The mouth of a welded vacuum chamber needs a flat face for its door to seal and land on.

- The chamber's body is 490.5 x 330.5 mm inside. The sealing face lies 6 mm in front of its edge.
- The opening is 420 x 270 mm, with 20 mm corner radii.
- The seal is a bought ring of hollow nitrile cord, 8 mm outside and 4 mm inside. It runs 11 mm outside the opening, stays in place with the door open, and is renewed by hand.
- Latched, the door stands 1 mm off the face. Under vacuum it lands on it with 13 kN, and the cord must then be squeezed 15 to 30%, filling its space to 85% at most.
- The roof adds 11.4 N/mm of air load along the top. Keep 1.5 on yield.
- The joint to the body must be airtight.
- Yearly need: 100.

The squeeze has to come from steel, not from how hard the door is pushed. A groove 6 mm deep leaves the 8 mm cord squeezed 25% once the door lands, and 12% while it is only latched. At 7.5 mm wide the groove pinches the cord, so it needs no glue. The cord fills 38 of 45 mm², or 84%.

Welding would pull a finished face out of true. I therefore laser-cut the frame from 12.7 mm S235 plate, weld it in, and only then mill the face and groove. That takes off 2.7 mm and leaves 10 mm, with 4 mm under the groove. The face stands ahead of the body's edge, so the cutter passes clear.

The top member is 28.7 mm deep. The roof load gives 11.4 x 454² / 8 = 294 N·m, of which the corners take about 152. The remaining 142 N·m means about 110 MPa, a factor of 2.1.

CAD program (CadQuery, mm):

```python
"""Seal frame, as milled. It lies on its back, centred on the body's inside: z = 0 is 4 mm inside the body's edge,
the sealing face is on top at z = 10, and +Y points to the roof."""

import cadquery as cq

WALL = 4.76
WIDTH = 500
HEIGHT = 340
SHELL_BEND = 5  # the tightest inside radius in this plate
ROOT_GAP = 1.5  # for the weld, beside and over the frame, which stands on the body's floor
OPENING = (420, 270, 20)  # width, height and corner radius
SEAL_FRAME = 10
SEAL_OFFSET = 11
GROOVE_WIDTH, GROOVE_DEPTH = 7.5, 6  # pinches the cord, which fills 84% of it


def grown(outline, by):
    width, height, radius = outline
    return width + 2 * by, height + 2 * by, radius + by


SHELL_OUTLINE = (WIDTH, HEIGHT, SHELL_BEND + WALL)
SHELL_INSIDE = grown(SHELL_OUTLINE, -WALL)
SEAL_LINE = grown(OPENING, SEAL_OFFSET)
GROOVE_INSIDE, GROOVE_OUTSIDE = grown(SEAL_LINE, -GROOVE_WIDTH / 2), grown(SEAL_LINE, GROOVE_WIDTH / 2)


def rounded_block(outline, depth):
    width, height, radius = outline
    return cq.Workplane("XY").rect(width, height).extrude(depth).edges("|Z").fillet(radius)


def frame_blank():
    width, height, radius = SHELL_INSIDE
    outline = (width - 2 * ROOT_GAP, height - ROOT_GAP, radius - ROOT_GAP)
    return rounded_block(outline, SEAL_FRAME).translate((0, -ROOT_GAP / 2, 0))


groove = (
    rounded_block(GROOVE_OUTSIDE, GROOVE_DEPTH)
    .cut(rounded_block(GROOVE_INSIDE, GROOVE_DEPTH))
    .translate((0, 0, SEAL_FRAME - GROOVE_DEPTH))
)

result = frame_blank().cut(rounded_block(OPENING, SEAL_FRAME)).cut(groove)
```
